Paper strips leave the measuring table of a test bench and slide onto this last piece of table. Datum: x from the measuring table's end, y from its front edge, in mm.

- The strip, 300 wide, arrives from x = 0 at y -30 to 270, with a nose that may curl down. Its front 30 slide on a front rail, level with the table, whose rear edge is at y = -0.5. The measuring table is 4.76 thick and lies on the same bearers.
- Fill the table to x = 560 and to a wall at y = 464.7. Behind the measuring table and its back strip, which ends at y = 280.5, fill back to a module at x = -223.
- M4 threads in the bearers: y = 412 at x = -199, -10, 200 and 541; also (541, 72).
- A lid over a spare opening: x 190 to 460, y 32 to 290, flush.
- A pressing-wheel unit: M5 screws at (-162.4, 292) and (-108.4, 316); M4 at (-175.4, 374), and at x -157.4 and -111.4 for y 337 and 387. Its spring presses down with 48 N.
- A pulley rises through at x -135.4 ± 14.2, y 292 to 304.
- 25 a year.

Paper rubs on this surface all day, so I use bare 304 stainless, which has no coating to wear off. At 4.76 mm it comes level with the measuring table, and it is thick enough to tap: an M5 thread gets six turns.

Laser cutting gives the L shape in one piece. The main field follows the strip, and a wing 182 mm deep runs back behind the measuring table to carry the pressing wheel. A 34 x 25 mm slot clears the pulley.

A curled nose would catch on a square edge. The edge at the measuring table and the far edge of the lid's opening are therefore bevelled, 0.8 mm deep at 20 degrees. The opening is 274 x 262 mm, 2 mm clear all round the lid.

Five countersunk M4 holes keep the screw heads out of the way. The outer rim is broken by 0.2 mm for hands. So is the lid's opening, above and below: the laser leaves its edges sharp, and hands reach in there when the lid is off. Only its far edge has the bevel above instead.

The model, in FreeCAD:

```python
"""Outfeed plate.

The origin lies 900 before the measuring table's end and 12 behind its front edge:
x here is the brief's x + 900, and y is the brief's y - 12. The underside is z = 0.
"""

import FreeCAD as App
import Part
from FreeCAD import Vector
from math import radians, tan

GAUGE_18 = 1.21
PLATE = 4.76
BAR = 9.53
TUBE = 38.1
HALF_TUBE = TUBE / 2
CLEAR = {3: 3.4, 4: 4.5, 5: 5.5, 6: 6.6, 8: 9, 10: 11}
SUNK_HEAD = {4: 9, 5: 11.2}
EDGE_BREAK = 0.2  # on sheets and rails that are too large to tumble
DOWN = Vector(0, 0, -1)
MIDDLE = 462
HALF_FRAME = 998  # both ends of the bench
END_X = HALF_FRAME - HALF_TUBE
FRAME_MID = 492
MID_Y = FRAME_MID - HALF_TUBE
BEARER_X = (MIDDLE - END_X, -280, -21, 701, 890, 1100, 1350, MIDDLE + END_X)
NIP_BEARER_X = (BEARER_X[1], BEARER_X[3])
BEARER_HOLES_Y = (60, 268, 400)
WALL_Y = MID_Y - HALF_TUBE
WALL_FACE = WALL_Y - GAUGE_18
SEAM = 0.5
TABLE_FRONT = -12
TABLE_RIGHT = 900
PLATE_REAR = WALL_FACE - 2
LID, LID_GAP = (1090, 1360, 20, 278), 2
ENTRY = (0.8, 20)  # depth and angle of the bevel on each edge that the strip runs onto
ENTRY_RUN_OUT = (1, 0.5)  # in an opening the bevel runs out into the round corners: before the edge, and past each end
OUTFEED_SCREWS = [*[(x, BEARER_HOLES_Y[-1]) for x in BEARER_X[3:6]], *[(BEARER_X[-1], y) for y in BEARER_HOLES_Y[::2]]]
STRIP_WIDTH = 300
STRIP_Y = 108
GUIDE_Y = STRIP_WIDTH / 2 + SEAM
FENCE_FACE = STRIP_Y + GUIDE_Y
FENCE_WIDTH = 10
FENCE_REAR = FENCE_FACE + FENCE_WIDTH
PITCH, MODULES = 170, 4
CHEEK_HALF = 35
NIP_X = tuple(x + HALF_TUBE + BAR + CHEEK_HALF for x in NIP_BEARER_X)
TABLE_SLOT = 17
BELT_Y = 286
IDLER_POST, IDLER_PIVOT, POST_SCREWS = (70, 40, 30), (292, 20), ((-27, -12), (27, 12))
ARM_X = -IDLER_POST[0] / 2 - 0.25 - BAR / 2  # from the nip
NIP_SPRING_Y = 362
NIP_PILLARS = [(x, y) for x in (-22, 24) for y in (325, 375)]


def drill(points, d):
    """Cutters for holes through the plate."""
    return [Part.makeCylinder(d / 2, PLATE, Vector(x, y, PLATE), DOWN) for x, y in points]


def countersink(points, size):
    head, clear = SUNK_HEAD[size], CLEAR[size]
    cones = [Part.makeCone(head / 2, clear / 2, (head - clear) / 2, Vector(x, y, PLATE), DOWN) for x, y in points]
    return [hole.fuse(cone) for hole, cone in zip(drill(points, clear), cones)]


def entry_bevel(x, y, before=0):
    """On a table plate's edge at x, between two values of y."""
    depth, slope = ENTRY[0], tan(radians(ENTRY[1]))
    corners = [(x - before, PLATE - depth - before * slope), (x + depth / slope, PLATE), (x - before, PLATE)]
    points = [Vector(u, y[0], v) for u, v in corners]
    section = Part.Face(Part.makePolygon(points + points[:1]))
    return section.extrude(Vector(0, y[1] - y[0], 0))


def opening_bevel(x, front, rear):
    """The same on the far edge of an opening."""
    before, past = ENTRY_RUN_OUT
    return entry_bevel(x, (front - past, rear + past), before)


def break_rim(part):
    """Breaks both edges of a flat sheet's outline."""
    faces = sorted(part.Faces, key=lambda face: face.CenterOfMass.z)
    return part.makeChamfer(EDGE_BREAK, faces[0].OuterWire.Edges + faces[-1].OuterWire.Edges)


def rectangle(x0, x1, y0, y1, radius=2):
    """A cutter for an opening with round corners."""
    box = Part.makeBox(x1 - x0, y1 - y0, PLATE, Vector(x0, y0, 0))
    return box.makeFillet(radius, [e for e in box.Edges if e.BoundBox.ZLength > PLATE / 2])


OUTFEED_LEFT, OUTFEED_STEP = TABLE_RIGHT + SEAM, FENCE_REAR + SEAM
LID_EXIT = (LID[1] + LID_GAP, LID[2] + 3, LID[3] - 3)


def idler_seat(x):
    """Room for the pulley, and threads for the idler's post, its spring and the guard's pillars."""
    room = rectangle(x - TABLE_SLOT, x + TABLE_SLOT, BELT_Y - 8, BELT_Y + 17)
    post = drill([(x + u, IDLER_PIVOT[0] + v) for u, v in POST_SCREWS], 5)
    return [room, *post, *drill([(x + u, y) for u, y in [(ARM_X, NIP_SPRING_Y), *NIP_PILLARS]], 4)]


right, bay = MIDDLE + HALF_FRAME, PITCH * MODULES + SEAM
corners = [
    Vector(OUTFEED_LEFT, TABLE_FRONT, 0),
    Vector(right, TABLE_FRONT, 0),
    Vector(right, PLATE_REAR, 0),
    Vector(bay, PLATE_REAR, 0),
    Vector(bay, OUTFEED_STEP, 0),
    Vector(OUTFEED_LEFT, OUTFEED_STEP, 0),
]
part = Part.Face(Part.makePolygon(corners + corners[:1])).extrude(Vector(0, 0, PLATE))
part = part.makeFillet(2, [e for e in part.Edges if e.BoundBox.ZLength > PLATE / 2 and e.CenterOfMass.x > right - 0.1])
part = break_rim(part)

x0, x1, y0, y1 = LID[0] - LID_GAP, LID[1] + LID_GAP, LID[2] - LID_GAP, LID[3] + LID_GAP
part = part.cut(rectangle(x0, x1, y0, y1, 6 + LID_GAP))
# hands reach into the lid's opening
part = part.makeChamfer(EDGE_BREAK, [
    e for e in part.Edges
    if e.BoundBox.ZLength < 0.01
    and x0 - 0.1 < e.CenterOfMass.x < x1 + 0.1
    and y0 - 0.1 < e.CenterOfMass.y < y1 + 0.1
])

part = part.cut(idler_seat(NIP_X[1]))
part = part.cut(entry_bevel(OUTFEED_LEFT, (TABLE_FRONT, OUTFEED_STEP)))
part = part.cut(opening_bevel(*LID_EXIT))
part = part.cut(countersink(OUTFEED_SCREWS, 4))

result = part
Part.show(result)
```
